- Purpose: closes the lower end of a sliding square tube and passes a gas spring's push into it.
- Datum: the tube's end face and centre; z up into the tube, y to the rear.
- Tube: 35 mm square outside, 2 mm wall, with a scraped weld seam inside the middle of the rear wall. It slides in a 36 mm square bore.
- Gas spring: 150 N upward, on an M6 stud 10 mm long at y 4.5. Its shoulder bears on this part from below.
- A fixed stop screw, 4 mm in diameter, enters through a slot in the rear wall. Its tip comes to y 14.5, or 13.5 when the tube is loose, and its axis as low as z 6.
- Number needed: 20 a year.

The spring only ever pushes, so the load should go straight into the tube's end and not through a joint in shear. A flange does that: 34 mm square and 4 mm thick, it covers most of the tube's wall and still clears the 36 mm bore.

Above it a 30.7 mm square spigot, 20 mm long, locates the part with 0.3 mm of play for epoxy. The stop screw would strike a plain spigot, whose rear face lies at y 15.35. I mill a round flute 3 mm deep down that face, to y 12.35. It clears the tip by about 0.7 mm even with the tube loose, and it clears the weld seam as well.

The M6 thread goes right through at y 4.5, with 4.8 mm of metal left to the flute. The part is milled from 6061-T6 bar; 150 N asks nothing of it.

The part in FreeCAD (millimetres):

```python
"""Rod foot. From the rod's end face; the gas spring pushes on its flange."""

import FreeCAD as App
import Part
from FreeCAD import Vector

POST_Y = 136
FAR = 400
POST_W = 40
POST_WALL = 2
ROD_W = 35
TUBE_R = 3
ROD_Y = POST_Y - POST_W / 2 + POST_WALL + ROD_W / 2  # the rod is the sliding tube; when fixed, it lies against the front wall of the post, the outer tube
PLUG_PLAY, SEAM_GROOVE = 0.3, (16, 0.6)  # the spigot is milled this much under the bore measured on each batch of tube, and is bedded in epoxy; the flute's diameter, and its depth where no other is given
GAS_SPRING_Y = POST_Y + 4
FOOT_FLANGE, FOOT_SPIGOT, FOOT_FLUTE = 4, 20, 3  # the rod's foot; its flute also clears the stop screw's tip


def peg(at, way, d, length):
    return Part.makeCylinder(d / 2, length, at, way)


def rounded_block(width, r, z, height):
    """A square block centred on the z axis, with its upright edges rounded."""
    box = Part.makeBox(width, width, height, Vector(-width / 2, -width / 2, z))
    return box.makeFillet(r, [e for e in box.Edges if e.BoundBox.ZLength > height / 2])


def plug_width(tube):
    return tube - 2 * POST_WALL - PLUG_PLAY


def seam_groove(width, length, deep=SEAM_GROOVE[1]):
    """A round flute that clears what is left of the tube's weld seam."""
    d = SEAM_GROOVE[0]
    return peg(Vector(0, (width + d) / 2 - deep, length), Vector(0, 0, -1), d, length)


spigot = plug_width(ROD_W)
flange = rounded_block(ROD_W - 1, TUBE_R, -FOOT_FLANGE, FOOT_FLANGE)
plug = rounded_block(spigot, 2, 0, FOOT_SPIGOT)
plug = plug.cut(seam_groove(spigot, FOOT_SPIGOT, FOOT_FLUTE))
block = flange.fuse(plug).removeSplitter()
block = block.cut(peg(Vector(0, GAS_SPRING_Y - ROD_Y, FOOT_SPIGOT), Vector(0, 0, -1), 6, FAR)).removeSplitter()

result = block
Part.show(result)
```
